At the back of a four-burner range, behind the grates, a raised panel keeps pots and splashes off the wall and lets hot air out of the body. The datum is the centre line, the grates' rear limit and the height on which the grates rest, in mm.

- At least 130 cm² of opening for hot air, no gap wider than 8, and none facing straight up.
- Back cover: rear face 82 behind the datum. Its top lip is at height 162 and reaches 10 forward.
- Outer side panels: inside faces at ±302, trimmed to suit this part.
- Inner walls: inside faces at ±289, from height -1 down, reaching 30 behind the datum.
- A centre rail ends here with a tab 16 wide and 1.5 thick, top at height 0, and brings down 340 N.
- A 21.3 gas pipe runs back on the centre line, axis at height -59. Its strap takes M4 screws at ±24, 14 behind the datum.
- Hot, greasy, washed daily. 1,000 a year.

One folded sheet does the four jobs: splash guard, air outlet, rail support and pipe support. It is 1 mm stainless 304, laser-cut and folded.

The front rises 112 mm above the grates' seat, slopes back, and ends in a 16 mm flat that covers the back cover's lip. The air leaves through the slope, which is 83 mm long. It has 41 slots of 6 × 62 mm, each 364 mm², or 149 cm² in all. The slots end about 10 mm from the bends, so folding doesn't distort them, and 8 mm of metal stays between neighbours.

Below the grates the front continues down as an apron, narrowed to 578 mm to fit between the inner walls. A 16.2 × 1.7 mm slot takes the rail's tab, and the upright sheet carries the 340 N in its own plane, where it is stiff.

The apron's foot turns back 28 mm at the top of the gas pipe. The strap pulls the pipe against it, into two M4 clinch nuts.

The part in FreeCAD (millimetres):

```python
"""Riser."""

import FreeCAD as App
import Part
from FreeCAD import Vector

WIDTH, DEPTH = 606, 790
BODY_H = 220
SKIN_T = 1
FRAME_T = 1.5
NOSE = 98
BODY_L = DEPTH - NOSE
SKIN_X = WIDTH / 2 - SKIN_T
RISER_Y, RISER_FRONT, RISER_H, RISER_FLAT = 610, 112, 163, 16
SLOTS, SLOT_PITCH, SLOT_W, SLOT_L = 41, 14, 6, 62
WALL_X = 289
TAB_W = 16
TAB_PLAY = 0.2
CLINCH_HOLE = 5.4
STRAP_SCREW_X, STRAP_Y = 24, 14
KNOB_Z = 128
TAP_NECK = 18
MANIFOLD = 30
MANIFOLD_Z = KNOB_Z + TAP_NECK + MANIFOLD / 2
INLET_D = 21.3

deep, apron = BODY_L - RISER_Y, BODY_H - MANIFOLD_Z - INLET_D / 2
low, high = Vector(0, 0, RISER_FRONT), Vector(0, deep - RISER_FLAT, RISER_H)


def prism(half, points):
    outline = [Vector(-half, y, z) for y, z in points]
    face = Part.Face(Part.makePolygon(outline + outline[:1]))
    return face.extrude(Vector(2 * half, 0, 0))


# the folded sheet, inside radius SKIN_T: a rounded block, hollowed and then trimmed at the back
block = prism(
    SKIN_X,
    [(2 * deep, RISER_H), (high.y, high.z), (low.y, low.z), (0, -apron), (2 * deep, -apron)],
)
folds = [e for e in block.Edges if e.BoundBox.XLength > SKIN_X and e.BoundBox.YMax < deep]
block = block.makeFillet(2 * SKIN_T, folds)
end = min(block.Faces, key=lambda f: f.CenterOfMass.x)
hollow = end.makeOffset2D(-SKIN_T).extrude(Vector(2 * SKIN_X, 0, 0))
riser = block.cut(hollow)
back = prism(
    WIDTH,
    [
        (2 * STRAP_Y, -2 * apron),
        (2 * STRAP_Y, 0),
        (deep, 0),
        (deep, 2 * RISER_H),
        (3 * deep, 2 * RISER_H),
        (3 * deep, -2 * apron),
    ],
)
riser = riser.cut(back)

slope = App.Placement((low + high) * 0.5, App.Rotation(Vector(0, 1, 0), high - low))
r = SLOT_W / 2
s = SLOT_L / 2 - r
outline = Part.Wire([
    Part.LineSegment(Vector(r, -s, 0), Vector(r, s, 0)).toShape(),
    Part.Arc(Vector(r, s, 0), Vector(0, s + r, 0), Vector(-r, s, 0)).toShape(),
    Part.LineSegment(Vector(-r, s, 0), Vector(-r, -s, 0)).toShape(),
    Part.Arc(Vector(-r, -s, 0), Vector(0, -s - r, 0), Vector(r, -s, 0)).toShape(),
])
slot = Part.Face(outline).extrude(Vector(0, 0, -SKIN_T))
slot.Placement = slope
slots = [slot.translated(Vector((i - (SLOTS - 1) / 2) * SLOT_PITCH, 0, 0)) for i in range(SLOTS)]
riser = riser.cut(slots)

# the apron fits between the inner sides
sides = [
    Part.makeBox(20, deep, 2 * apron, Vector(x, -deep / 2, -2 * apron))
    for x in (-WALL_X - 20, WALL_X)
]
riser = riser.cut(sides)

# for the centre rail's tab
tab_w, tab_h = TAB_W + TAB_PLAY, FRAME_T + TAB_PLAY
tab = Part.makeBox(tab_w, 4 * SKIN_T, tab_h, Vector(-tab_w / 2, -2 * SKIN_T, -FRAME_T / 2 - tab_h / 2))
riser = riser.cut(tab)

screws = [(-STRAP_SCREW_X, STRAP_Y), (STRAP_SCREW_X, STRAP_Y)]
holes = [Part.makeCylinder(CLINCH_HOLE / 2, SKIN_T, Vector(x, y, -apron)) for x, y in screws]
riser = riser.cut(holes)

result = riser
Part.show(result)
```
